A motor's leads, bundled to 13 mm, come out through the middle of a joint that swings ±130°. Design the piece that guides them, so that where they move they bend to no less than 50 mm radius, and never twist.

Datum is the end face of the turning hub, outward positive. The hub has a 45 mm bore, from which the leads come. On an 80 mm circle stand eleven M10 screw heads, 16 mm across and 10 high, and in the twelfth place an M6 thread. The leads are clamped to your piece there and run, in a plane 25.5 mm above the face, through a loose loop beside the hub to a fixed clamp. The loop takes up the slack as the joint swings. A fixed rib, open toward the loop, surrounds them at 73 mm radius from 21 mm up; a cover closes the room at 53 mm. It is dry inside. 400 a year.

If the leads wind on and off a drum, the swing only bends them. A drum of 106 mm puts their middle on a radius of 53 + 6.5 = 59.5 mm, and leaves 20 mm to the rib for a 13 mm bundle.

It carries almost no load, so it is turned from 6061-T6 bar, then milled and drilled. A flange of 138 mm, with its top 16 mm above the hub, keeps the leads from slipping under the drum. The drum ends at 45 mm, 8 mm below the cover.

A 44.9 mm spigot centres it in the hub's bore. Eleven 17 mm holes let it sit over the screw heads, flat on the hub. They also keep it from turning, so one M6 screw holds both drum and cable clamp. A milled way leads from the 38 mm bore out to that clamp, and the leads lie in it without crossing the drum's top.

The model, in build123d:

```python
"""Cable drum. z points outward; the hub's end face, the brief's datum, is at z = 31."""

from collections import namedtuple
from math import acos, atan2, cos, degrees, hypot, radians, sin, tan
from build123d import *

LEAD_IN = 0.8
TWIST_POINT = 118
PLAY = 0.04
M5 = 0.024
GROOVE_DEPTH = 0.75
SHIM = 0.5
PITCH = {3: 0.5, 5: 0.8, 6: 1, 8: 1.25, 10: 1.5, 12: 1.75, 16: 2, 20: 2.5, 24: 3, 30: 2}
CLEAR = {3: 3.2, 5: 5.5, 6: 6.6, 8: 9, 10: 11, 12: 13.5, 16: 17.5, 20: 24, 24: 28}
PLUG_PITCH = 1.5
Ring = namedtuple("Ring", "pcd count size length")  # a circle of screws
HUB_END, HUB_SHOULDER, HUB_COLLAR, HUB_PILOT, HUB_BORE = -16, 21, 112, (60, 5), 45
HUB_RING = Ring(80, 12, 10, 65)
TRUNNION_FLANGE = 10
DRUM_D = 106
DRUM_BORE = 38
DRUM_FLOOR = 47
DRUM_TOP = 76
DRUM_FLANGE = (138, 4)
HUB_BEARING = (100, 140, 25)
SUB = Mode.SUBTRACT
UP = (Align.CENTER, Align.CENTER, Align.MIN)


def top(z, x=0, y=0):
    return Plane((x, y, z), (1, 0, 0), (0, 0, 1))


def moved(plane, u, v, height=0):
    return Plane(plane.from_local_coords((u, v, height)), plane.x_dir, plane.z_dir)


def polar(radius, angle, about=(0, 0)):
    return about[0] + radius * cos(radians(angle)), about[1] + radius * sin(radians(angle))


def spots_of(ring, phase=0.5):
    return [polar(ring.pcd / 2, 360 * (k + phase) / ring.count) for k in range(ring.count)]


def pinned(ring):
    """The first place of a ring, here that of the clamp's M6 screw, and the places of the hub's screws."""
    spots = spots_of(ring, ring.count / 4)
    return spots[:1], spots[1:]


def belt(circles):
    """Each arc of an outline: its circle, and the angles at which the belt meets and leaves it."""
    leave = [degrees(atan2(b[1] - a[1], b[0] - a[0]) - acos((a[2] - b[2]) / hypot(b[0] - a[0], b[1] - a[1]))) for a, b in zip(circles, circles[1:] + circles[:1])]
    return [(c, leave[k - 1], leave[k - 1] + (leave[k] - leave[k - 1]) % (360 if c[2] > 0 else -360)) for k, c in enumerate(circles)]


def outline(circles, plane=Plane.XY):
    with BuildSketch(plane) as sketch:
        if len(circles) == 1:
            with Locations(circles[0][:2]):
                Circle(circles[0][2])
        else:
            arcs = [[polar(c[2], angle, c) for angle in (a, (a + b) / 2, b)] for c, a, b in belt(circles)]
            with BuildLine():
                for arc, following in zip(arcs, arcs[1:] + arcs[:1]):
                    ThreePointArc(*arc)
                    Line(arc[2], following[0])
            make_face()
    return sketch.sketch


def polygon(points, plane=Plane.XY):
    with BuildSketch(plane) as sketch:
        with BuildLine():
            Polyline(*[p[:2] for p in points], close=True)
        make_face()
        for u, v, radius in (p for p in points if len(p) == 3):
            fillet(sketch.vertices().sort_by_distance((u, v, 0))[0], radius)
    return sketch.sketch


def turn(profile, plane=Plane.XY, mode=Mode.ADD):
    """Revolves a profile about the plane's normal."""
    revolve(polygon(profile, Plane(plane.origin, plane.x_dir, -plane.y_dir)), Axis(plane.origin, plane.z_dir), mode=mode)


def steps(*lands, bore=0, edge=LEAD_IN):
    """The profile of a shaft with lands (diameter, from, to), chamfered at both ends."""
    points = [(d / 2, z) for d, *ends in lands for z in ends]
    (r0, z0), (r1, z1), r = points[0], points[-1], bore / 2
    inside = [(r + edge, z1), (r, z1 - edge), (r, z0 + edge), (r + edge, z0)] if bore else [(0, z1), (0, z0)]
    return [(r0 - edge, z0), (r0, z0 + edge), *points[1:-1], (r1, z1 - edge), (r1 - edge, z1), *inside]


Facing = namedtuple("Facing", "name plane outline high")  # all that stands over the plane inside the outline
Seat = namedtuple("Seat", "name plane d depth down", defaults=[0])  # a fitted bore with its lead-in, or without one if it begins far down another
Holes = namedtuple("Holes", "name plane spots d depth kind point", defaults=[140])  # kind: drill, ream, tap, plug, or sink (a spot face, depth upward)
Groove = namedtuple("Groove", "name plane o_ring")
Slot = namedtuple("Slot", "name plane outline depth")  # with fitted flanks


def pilot_hole(cut):
    """Diameter and depth of the drilled hole that comes before a tap or a reamer."""
    if cut.kind == "ream":
        return cut.d - (0.2 if cut.d <= 13 else 0.5), cut.depth + 0.6
    pitch = PLUG_PITCH if cut.kind == "plug" else PITCH[cut.d]
    return round(cut.d - pitch + 0.01, 1), cut.depth + 2 * pitch


def hole_profile(cut):
    r, cone = cut.d / 2, tan(radians(90 - cut.point / 2))
    if cut.kind == "sink":
        return [(0, 0), (r, 0), (r, cut.depth + 1), (0, cut.depth + 1)]
    if cut.kind == "drill":
        return [(0, 0), (r, 0), (r, -cut.depth), (0, -cut.depth - r * cone)]
    d, depth = pilot_hole(cut)
    if cut.kind == "ream" and (cut.d <= 13 or cut.point == TWIST_POINT):  # reamed down to the drill's cone
        return [(0, 0), (r, 0), (r, (r - d / 2) * cone - depth), (0, -depth - d / 2 * cone)]
    return [(0, 0), (r, 0), (r, -cut.depth), (d / 2, -cut.depth), (d / 2, -depth), (0, -depth - (d <= 25) * d / 2 * cone)]


def machine(cuts):
    """Cuts the features into the part that is being built."""
    for cut in cuts:
        if isinstance(cut, Facing):
            extrude(outline(cut.outline, cut.plane), cut.high + 1, dir=cut.plane.z_dir, mode=SUB)
        elif isinstance(cut, Groove):
            groove(cut.o_ring, cut.plane)
        elif isinstance(cut, Slot):
            prism(cut.outline, cut.plane, -cut.depth, SUB)
        elif isinstance(cut, Seat) and cut.down:
            bores([(0, 0)], cut.d, -cut.depth, 0, cut.plane)
        elif isinstance(cut, Seat):
            r = cut.d / 2
            turn([(0, 0.2), (r + LEAD_IN + 0.2, 0.2), (r, -LEAD_IN), (r, -cut.depth), (0, -cut.depth)], cut.plane, SUB)
        else:
            tool = turned(hole_profile(cut))
            with Locations(*[moved(cut.plane, *spot) for spot in cut.spots]):
                add(tool, mode=SUB)


def turned(profile, plane=Plane.XY):
    with BuildPart() as part:
        turn(profile, plane)
    return part.part


def bores(spots, d, start, end, plane=Plane.XY):
    with Locations(*[moved(plane, u, v, min(start, end)) for u, v in spots]):
        Cylinder(d / 2, abs(end - start), align=UP, mode=SUB)


def prism(circles, plane, amount, mode=Mode.ADD):
    extrude(outline(circles, plane), amount, dir=plane.z_dir, mode=mode)


HUB_LANDS = ((HUB_PILOT[0] - PLAY, HUB_END - HUB_PILOT[1], HUB_END), (HUB_BEARING[0] + M5, HUB_END, HUB_SHOULDER + SHIM))
TRUNNION_LANDS = (*HUB_LANDS, (HUB_COLLAR, HUB_SHOULDER + SHIM, HUB_SHOULDER + TRUNNION_FLANGE))
TRUNNION_FACE = TRUNNION_LANDS[-1][2]
DRUM_SCREW = Ring(HUB_RING.pcd, 1, 6, 30)
DRUM = steps((HUB_BORE - 0.1, TRUNNION_FACE - 12, TRUNNION_FACE), (DRUM_D, TRUNNION_FACE, DRUM_FLOOR - DRUM_FLANGE[1]),
             (DRUM_FLANGE[0], DRUM_FLOOR - DRUM_FLANGE[1], DRUM_FLOOR), (DRUM_D, DRUM_FLOOR, DRUM_TOP), bore=DRUM_BORE)
DRUM_CUTS = [
    Facing("way for leads and clamp", top(DRUM_FLOOR), [(0, 0, 21), (8, 56, 9.5), (-40, 40, 9.5)], DRUM_TOP - DRUM_FLOOR),
    Holes("hub screw heads", top(DRUM_TOP), pinned(HUB_RING)[1], 17, DRUM_TOP - TRUNNION_FACE + 1, "drill"),
    Holes("clamp screw", top(DRUM_FLOOR), pinned(HUB_RING)[0], CLEAR[DRUM_SCREW.size], DRUM_FLOOR - TRUNNION_FACE + 1, "drill"),
]


def ring(bore, outside, start, end, plane=Plane.XY, mode=Mode.ADD):
    turn([(bore / 2, start), (outside / 2, start), (outside / 2, end), (bore / 2, end)], plane, mode)


def groove_sizes(bore, cord):
    """Inside, outside and floor of a groove in a face, which squeezes its O-ring by a quarter."""
    return bore - cord / 6, bore + 2.5 * cord, -GROOVE_DEPTH * cord


def groove(o_ring, plane):
    ring(*groove_sizes(*o_ring), 0, plane, SUB)


body = turned(DRUM)
cores = []
cuts = DRUM_CUTS

with BuildPart() as part:
    add(body)
    for core in cores:
        add(core, mode=SUB)
    machine(cuts)

result = part.part
```
